Exhaust gas with chlorine and fluorine leaves a turbomolecular pump sideways through a 38 mm hole in its base, and this connection leads it to a KF40 (ISO 2861) hose, closed with the usual hinged clamp, 68 mm across. Measured from the port's flat face and axis, the base has a 2 mm O-ring of 41 mm bore in a groove, four M5 threads at 27.5 mm radius, 45° off the vertical, for screws 16 mm long, and a heater cover that overhangs from 33.7 mm above the axis and stands out 16.5 mm. The inside is at about 200 Pa and should stay above 60 °C, because by-products settle on cooler metal; the joint must come apart for cleaning, and 600 pumps are built a year.

Stainless 304 withstands the process gas without plating, which matters on a sealing rim that is clamped again and again. The stub is turned from thick-walled tube and drilled.

The 38 mm bore continues the port without a step. The 64 mm foot stays 1.7 mm under the heater cover and spans the O-ring. A 3 mm wall makes the tube 44 mm outside, which lets the M5 heads pass it with 1.2 mm to spare.

The KF40 rim is 55 mm across and so lies right over the screw circle. The screws must therefore enter from the side, behind the rim. They are 21 mm long with their heads, and the 38 mm length leaves at least 25 mm between the 8 mm foot and the rim's sloping back.

Two M4 threads in the foot take jacking screws that push the stub off a stuck seal.

Heat reaches the stub mainly through its foot, and stainless conducts poorly. Whether it stays above 60 °C has to be tested.

The part in build123d (millimetres):

```python
"""Outlet stub."""

from collections import namedtuple
from math import radians, tan
from build123d import *

CLEAR = {3: 3.4, 4: 4.5, 5: 5.5, 6: 6.6, 8: 9, 10: 11}
EDGE = 0.5
Bolts = namedtuple("Bolts", "m r n start")
Seal = namedtuple("Seal", "bore cord")
Port = namedtuple("Port", "angle r z bore depth seal bolts thread")
Flange = namedtuple("Flange", "rim recess tube bore length foot foot_t")
OUTLET = Port(0, 117, 44, 38, 45, Seal(41, 2), Bolts(5, 27.5, 4, 45), 10)
KF40 = Flange(55, 41.2, 44, OUTLET.bore, 38, 64, 8)  # ISO 2861 KF40
KF_RIM = 3
KF_RECESS = 2.5
KF_SLOPE = tan(radians(15))
JACK_HOLES = Bolts(4, OUTLET.bolts.r, 2, 0)


def circle_of(bolts):
    return [Rot(0, 0, bolts.start + 360 * i / bolts.n) * Pos(bolts.r, 0) for i in range(bolts.n)]


def section(*corners):
    """Half section of a turned piece; a corner is (r, z), (r, z, chamfer) or (r, z, 0, radius)."""
    with BuildSketch(Plane.XZ) as sketch:
        Polygon(*[corner[:2] for corner in corners], align=None)
        for r, z, *size in corners:
            if size:
                vertex = sketch.vertices().sort_by_distance((r, z))[0]
                (chamfer if size[0] else fillet)(vertex, size[-1])
    return sketch.sketch


def stub(kf, port):
    back = kf.length - KF_RIM - KF_SLOPE * (kf.rim - kf.tube) / 2
    with BuildPart() as piece:
        revolve(section(
            (kf.bore / 2, 0), (kf.foot / 2, 0, EDGE), (kf.foot / 2, kf.foot_t, EDGE), (kf.tube / 2, kf.foot_t), (kf.tube / 2, back),
            (kf.rim / 2, kf.length - KF_RIM), (kf.rim / 2, kf.length), (kf.recess / 2, kf.length),
            (kf.recess / 2, kf.length - KF_RECESS), (kf.bore / 2, kf.length - KF_RECESS)), Axis.Z)
        with Locations(*circle_of(port.bolts)):
            Hole(CLEAR[port.bolts.m] / 2, kf.foot_t)
    return piece.part


with BuildPart() as outlet:
    add(stub(KF40, OUTLET))
    with Locations(*circle_of(JACK_HOLES)):
        Hole(JACK_HOLES.m / 2, KF40.foot_t)

result = outlet.part
```
